- Guides a telescoping arm at the mouth of its sleeve. A foam roller on the arm's end fends a hanging facade washer off the glass.
- Sleeve: 30 mm outside, 27 mm bore. Datum: its open end.
- Arm: 22 mm tube, slid by hand over 1 m and then pinned.
- A locking plunger with a 12 mm threaded nose enters from above, 24 mm inside the datum, and its pin drops into holes in the arm. The nose ends 12 mm from the sleeve's axis, and may also hold this piece.
- The arm's inner end has a 26.5 mm shoulder, 101 mm from its first pin hole. Fully out, that shoulder must stop just as the hole meets the pin.
- Load: 45 N across the arm, 1.19 m outside the datum.
- Wet, gritty, never greased. 100 a year.

Running dry on an aluminium arm in dirty water calls for acetal, turned from bar.

The stop sets the length. With the first pin hole 101 mm from the shoulder and the plunger 24 mm inside, the bush must reach 125 mm into the sleeve. A 30 mm rim, 5 mm thick, rests on the sleeve's end and fixes that depth. Together they guide the arm over 130 mm, so 45 N at 1.19 m loads the bush's inner end with about 410 N and its outer end with about 455 N, a low pressure on a 22 mm arm.

The bore is 22.5 mm, loose enough for grit. The outside is 26.6 mm and slips into the sleeve by hand. A 12.5 mm hole through one wall takes the plunger's nose, which keeps the bush from sliding out or turning, so it needs no glue and can be replaced. The long, thin seat is turned while the bar is still solid, and bored afterwards.

The model, in CadQuery:

```python
"""Guide bush. Slips into the sleeve, where the plunger's nose holds it."""

import cadquery as cq

SEAM_Y = 616
SLEEVE_D = 30
SLEEVE_WALL = 1.5
SLEEVE_L = 1280
SLEEVE_BORE = SLEEVE_D - 2 * SLEEVE_WALL
BUSH_L, BUSH_RIM, BUSH_PLAY, PLUNGER_HOLE = 125, 5, 0.4, 12.5
RUN_BORE = 22.5  # guide bushes and roller hubs on the 22 mm tube

bush = (
    cq.Workplane("XY")
    .circle((SLEEVE_BORE - BUSH_PLAY) / 2)
    .extrude(-BUSH_L)
    .faces(">Z")
    .workplane()
    .circle(SLEEVE_D / 2)
    .extrude(BUSH_RIM)
    .faces(">Z")
    .workplane()
    .hole(RUN_BORE)
    .faces("<Z or >Z")
    .edges()
    .chamfer(0.5)
)

plunger_hole = (
    cq.Workplane("XZ", origin=(0, 0, SEAM_Y - SLEEVE_L / 2))
    .circle(PLUNGER_HOLE / 2)
    .extrude(-SLEEVE_D)
)

result = bush.cut(plunger_hole)
```
